- Carries a belt pulley at one end and a cam at the other, and turns half a turn at a time.
- Datum: the pulley-side end of its bearing block, x = 0; the block ends at x = 34.6.
- Two sintered bronze bushes, bore 5 mm and 8 mm long, lie flush with the block's ends.
- Pulley: bore 5 mm, from x = -0.2 to -14.3, with its set screw at x = -3.7.
- Cam: bore 5 mm, from x = 34.8 to 51.3, with its set screw at x = 47.4.
- Pulley and cam must keep their angle to each other.
- Torque up to 0.05 N m; the belt pulls with about 8 N. A jammed lever pushes the cam sideways with up to 17 N, as far out as x = 45.3.
- Indoor use, no relubrication. 800 a year.

The shaft has to run freely in two bushes and hold two hubs at a fixed angle. It is a plain bar of 303 stainless, which turns well and won't rust in the bushes. It is 66 mm long and ends about flush with pulley and cam.

I grind it to 4.97 mm, which gives 0.03 mm of play in the 5 mm bushes. A shoulder isn't needed, since the pulley and the cam sit 0.2 mm off the block and hold the shaft endways.

A set screw on a round shaft slips and raises a burr that jams the hub. So each end has a flat about 0.5 mm deep, both on the same side, which also sets the angle. The flats start about 1 mm outside the block, and the bushes run on full round.

Strength is no issue: even a 4.485 mm round, which fits inside the flat, sees under 3 MPa in torsion at 0.05 N m. A jam at the cam, at most 10.7 mm outside the block, adds 17 × 10.7 / 8.86 = 21 MPa in bending, and the belt's pull at the other end less. The ends have 0.3 mm chamfers to enter the bushes.

The part in build123d (millimetres):

```python
"""Camshaft, along z with its cam end up; the brief's x = 0 is at z = -40.3."""

import math
from build123d import *

lead_in = 0.3
nema11 = dict(size=28, length=28, holes=23, pilot=22, boss=2, shaft=5, m=2.5, deep=4)
shaft_flat = 0.5
cam_x = -5.5
cam_shaft_d, cam_shaft_xs = 4.97, (-55, 11)
bearing_block_xs = (-40.3, -5.7)
cam_flats = ((bearing_block_xs[0] - 1, cam_shaft_xs[0]), (cam_x + 1, cam_shaft_xs[1]))  # each from about 1 mm outside the block to the shaft's end
WAYS = {"+X": (1, 0, 0), "-X": (-1, 0, 0), "+Y": (0, 1, 0), "-Y": (0, -1, 0), "+Z": (0, 0, 1), "-Z": (0, 0, -1)}
CUT = Mode.SUBTRACT


def outline(points):
    """A face from corners (u, v) or (u, v, radius)."""
    corners, runs = [Vector(*p[:2]) for p in points], []
    for k, point in enumerate(points):
        here, r = corners[k], point[2] if len(point) > 2 else 0
        back, on = (corners[k - 1] - here).normalized(), (corners[(k + 1) % len(points)] - here).normalized()
        half = math.radians(back.get_angle(on)) / 2
        runs.append([here + back * r / math.tan(half), here + (back + on).normalized() * (r / math.sin(half) - r), here + on * r / math.tan(half)] if r else [here])
    edges = []
    for run, after in zip(runs, runs[1:] + runs[:1]):
        if len(run) == 3:
            edges.append(Edge.make_three_point_arc(*run))
        if (after[0] - run[-1]).length > 1e-6:
            edges.append(Edge.make_line(run[-1], after[0]))
    face = Face(Wire(edges))
    return face if face.normal_at().Z > 0 else -face


def prism(face, axis, start, end, mode=Mode.ADD):
    """Extrudes a face along an axis; it is drawn in (y, z), (x, z) or (x, y)."""
    plane = {"X": Plane.YZ.offset(start), "Y": Plane.XZ.offset(-start), "Z": Plane.XY.offset(start)}[axis]
    extrude(plane * face, amount=end - start, dir=WAYS["+" + axis], mode=mode)


def panel(us, vs, r=0):
    (u0, u1), (v0, v1) = sorted(us), sorted(vs)
    return outline([(u0, v0, r), (u1, v0, r), (u1, v1, r), (u0, v1, r)])


def cuboid(xs, ys, zs, mode=Mode.ADD):
    prism(panel(xs, ys), "Z", *sorted(zs), mode)


def turned(profile):
    """Revolves corners (radius, z) about z."""
    revolve(Plane.XZ * outline(profile), Axis.Z)


with BuildPart() as shaft:
    r, (start, end) = cam_shaft_d / 2, cam_shaft_xs
    turned([(0, start), (r - lead_in, start), (r, start + lead_in), (r, end - lead_in), (r - lead_in, end), (0, end)])
    for zs in cam_flats:
        cuboid((nema11["shaft"] / 2 - shaft_flat, r), (-r, r), zs, CUT)

result = shaft.part
```
